A floor-standing test machine has a steel tube cabinet with an open bay at the operator's knees. This part is the bay's floor and closes the electronics space below. Sizes are in mm from the cabinet's left and front faces; height 0 is the top of the supporting rails.

- Rails 30 wide with 4 mm corner radii run along the front (y 0 to 30) and rear (y 610 to 640), from x 30 to 1090.
- Corner posts fill x 0 to 30 and 1090 to 1120, over y 0 to 30 and 580 to 640.
- Side panels stand between the posts, their sheet at x 2 to 3.5 and 1116.5 to 1118. Only their end flanges, at y 31 to 32.5 and 577.5 to 579, reach in to x 17 and 1103.
- A 30 square post stands on the rear rail, centred at x 418.
- Cable passages: grommet for a 50 hole at (800, 570), grommet for a 25 hole at (433, 585), M16 gland at (530, 545).
- It carries only itself and resting cables. Sag under 3 mm.
- Indoors, 18 to 25 °C; 60 a year.

The shelf spans 580 mm between two steel rails and carries almost nothing, so its own weight decides the thickness. As a simply supported strip, 2 mm steel sags 1.7 mm; 1.5 mm would sag 3 mm before any cable lay on it. I use flat S235, laser cut, because it welds to the rails and can be powder coated together with the frame.

Front and rear edges stop at y 4 and 636, where the rails' corner radii end, so the sheet lies on flat metal. Between the posts the sheet widens to x 18 and 1102, 1 mm short of the side panels' flanges. It also clears the corner posts by 1 mm. Between the flanges, though, an edge at x 18 or 1102 would leave a slot 14.5 mm wide along each side panel, and a finger or a dropped screw could pass into the electronics space. So from y 35 to 575 the sheet widens further, to x 5 and 1115. That leaves 1.5 mm to each panel's sheet and 2.5 mm to its flanges, and the panels still come off outward.

A notch 40 wide, open to the rear, goes round the standing post with 5 mm at each side and in front. The three cable holes are 50, 25 and 16.2 mm; the last passes the M16 gland. There are no bends, so the laser finishes the shape in one step.

The model, in CadQuery:

```python
"""Knee shelf."""

import cadquery as cq

CAB_W, CAB_D = 1120, 640
TUBE = 30
REAR_POST = 60
KNEE_T = 2
MULLION_X = 418
PANEL_INSET = 2
PANEL_RETURN = 15
PANEL_T = 1.5
TRUNK_HOLE, TRUNK_XY, LEAD_HOLE = 50, (800, 570), 25
GLAND_HOLE = 16.2

GLAND_AT = (530, 545)
LEAD_GROMMET_AT = (MULLION_X + 15, 585)

edge = PANEL_INSET + PANEL_RETURN + 1
wings = (
    cq.Workplane("XY")
    .box(CAB_W - 2 * edge, CAB_D - REAR_POST - TUBE - 2, KNEE_T, centered=False)
    .translate((edge, TUBE + 1, 0))
)
# Between the panels' flanges the sheet reaches to 1.5 from the panels, to keep fingers out
side = PANEL_INSET + PANEL_T + 1.5
infill = (
    cq.Workplane("XY")
    .box(CAB_W - 2 * side, CAB_D - REAR_POST - TUBE - 10, KNEE_T, centered=False)
    .translate((side, TUBE + 5, 0))
)
shelf = (
    cq.Workplane("XY")
    .box(CAB_W - 2 * (TUBE + 1), CAB_D - 8, KNEE_T, centered=False)
    .translate((TUBE + 1, 4, 0))
    .union(wings)
    .union(infill)
    .faces(">Z")
    .workplane(origin=(0, 0, 0))
    .moveTo(MULLION_X, CAB_D)
    .rect(TUBE + 10, 2 * (TUBE + 5))
    .cutThruAll()
    .pushPoints([TRUNK_XY])
    .hole(TRUNK_HOLE)
    .pushPoints([LEAD_GROMMET_AT])
    .hole(LEAD_HOLE)
    .pushPoints([GLAND_AT])
    .hole(GLAND_HOLE)
)

result = shelf
```
